- Seats one end of the compression spring that closes a pair of sandwich tongs, and keeps it from jumping out.
- Datum: the tongs' pivot axis and the middle plane between the halves.
- Spring: 12 mm outside, 1.2 mm wire, 32.4 mm long at rest, lying across 15 mm above the pivot.
- Arm: a 7.14 mm rod leaning outward at 15°. Its near surface is 18.8 mm from the middle plane at the spring's height. The peg is fixed to it for good.
- Each half swings 24.9° inward until the grips touch; the spring bends as it shortens.
- Spring force: 20 N at rest, 45 N fully squeezed.
- A 200 N squeeze should not rest on the grips alone. The pegs may have to take up to 440 N.
- Washed, warm. Four per toaster, 12,000 a year.

A turned peg would waste most of a 12 mm bar. At 12,000 a year this one is cold headed from stainless 304 wire in two blows, then tumbled. It welds directly to a stainless arm.

The 12 mm collar carries the whole end coil. Its back is a 15° cone, so one flank lies along the leaning rod while the seat stands square to the spring. No bracket is needed, and the peg can be welded in any rotation.

The pin is 6 mm in a 9.6 mm coil. That is loose enough for the spring to bend, and close enough to hold it.

The pin's length, 9.25 mm, makes the two tips meet just as the grips do, so a hard squeeze is shared. The tip is coned to match the 24.9° swing, and the two cones then meet along their flanks and not on a point. At 440 N the slant bends the pin's root with 440 × 3.9 / 21.2 = 81 MPa and presses it with up to 16 MPa more, which soft 304 bears.

CAD program (CadQuery, mm):

```python
"""Spring peg. The collar seats the spring, and its conical back lies along the splayed arm.

The origin is the middle of the seat, 16.2 mm from the tongs' middle plane and 15 mm above their pivot axis.
The pin points along +Z, which is toward the middle plane on the tongs.
"""

from math import asin, atan2, cos, degrees, hypot, radians, sin, tan
import cadquery as cq

ROD_D = 25.4 * 9 / 32  # stock rod at the rolling size of M8
ROD_X = 15
PIVOT_UP = 13
SPLAY = 15
RISE = 47
DIP = 4.5
GRIP_START = 15
GRIP_L = 95
GRIP_D = 25
SPRING_UP = 15
SPRING_D = 12
PEG_D = 6
PEG_COLLAR = 1
PLATE_L = ROD_X * cos(radians(SPLAY)) + PIVOT_UP * sin(radians(SPLAY)) - ROD_D / 2
PEG_CONE = SPRING_D / 2 * tan(radians(SPLAY))
SEAT_X = PLATE_L / cos(radians(SPLAY)) + SPRING_UP * tan(radians(SPLAY)) - PEG_CONE - PEG_COLLAR
GRIP_RISE = RISE - (GRIP_START + GRIP_L) * sin(radians(DIP))  # along the arm, to the grip's end
GRIP_END_X = ROD_X + GRIP_RISE * sin(radians(SPLAY))
GRIP_END_Z = GRIP_RISE * cos(radians(SPLAY)) - PIVOT_UP
OPEN = round(2 * degrees(atan2(GRIP_END_X, GRIP_END_Z) - asin(GRIP_D / 2 / hypot(GRIP_END_X, GRIP_END_Z))), 1)  # the grips meet
PEG_TIP = PEG_D / 2 * tan(radians(OPEN / 2))
PEG_L = SEAT_X - SPRING_UP * tan(radians(OPEN / 2))  # the pegs meet as the grips do, so that a hard squeeze is borne at both ends

pin, collar = PEG_D / 2, SPRING_D / 2
profile = (
    cq.Sketch()
    .polygon([
        (0, -PEG_COLLAR - PEG_CONE),
        (collar, -PEG_COLLAR),
        (collar, 0),
        (pin, 0),
        (pin, PEG_L - PEG_TIP),
        (0, PEG_L),
        (0, -PEG_COLLAR - PEG_CONE),
    ])
    .vertices("not <X")
    .fillet(0.3)
    .reset()
)
peg = cq.Workplane("XZ").placeSketch(profile).revolve(360, (0, 0, 0), (0, 1, 0))

result = peg
```
